Needed: the yellow ground behind the emergency stop of a floor robot, 400 a year. It also carries the button, because button and ground go in together from outside, after the plastic body is on.

What it meets, all on the button's axis:
- Body opening: 60 diameter. Everything must pass through it.
- Steel panel behind: a 31 hole, and two M3 nuts 24 above and 24 below the axis.
- Button: 22 threaded neck, 28 flange in front, 40 mushroom. Its nut, 25 across flats, tightens from behind and sits within the panel's hole.

The screws must be reachable from the front with the mushroom in place. Allow for a palm striking the button with 200 N. Indoors, dusty. The colour has to last.

A disc does both jobs: it shows yellow all round the mushroom and clamps the button before the pair goes in. It is laser-cut from 1.52 mm aluminium 5052 and powder coated yellow.

The diameter is caught between two neighbours. The screws sit 24 from the axis, 4 outside the mushroom's edge, so a driver passes it. They need material beyond them, and the body's opening ends at 30. At 56 diameter the disc keeps 2.3 mm outside its 3.4 holes and passes the opening with 2 mm all round.

The centre hole is 22.4 for the 22 neck. The button's 28 flange lies only 1.5 inside the rim of the panel's 31 hole, so a blow goes almost straight into the panel. Shear round the flange is 200 / (π x 28 x 1.52) = 1.5 MPa, so thin sheet is enough.

The part in CadQuery (millimetres):

```python
"""Button collar. The emergency stop's yellow ground. It carries the button in through the shell's port."""

import cadquery as cq

G16 = 1.52
CLEAR = {3: 3.4, 4: 4.5, 5: 5.5, 8: 8.5}
BUTTON_D = 22
COLLAR_D = 56
COLLAR_SCREWS = [(0, -24), (0, 24)]

collar = (
    cq.Workplane("XY")
    .circle(COLLAR_D / 2)
    .circle(BUTTON_D / 2 + 0.2)
    .extrude(G16)
    .cut(cq.Workplane("XY").pushPoints(COLLAR_SCREWS).circle(CLEAR[3] / 2).extrude(G16))
)

result = collar
```
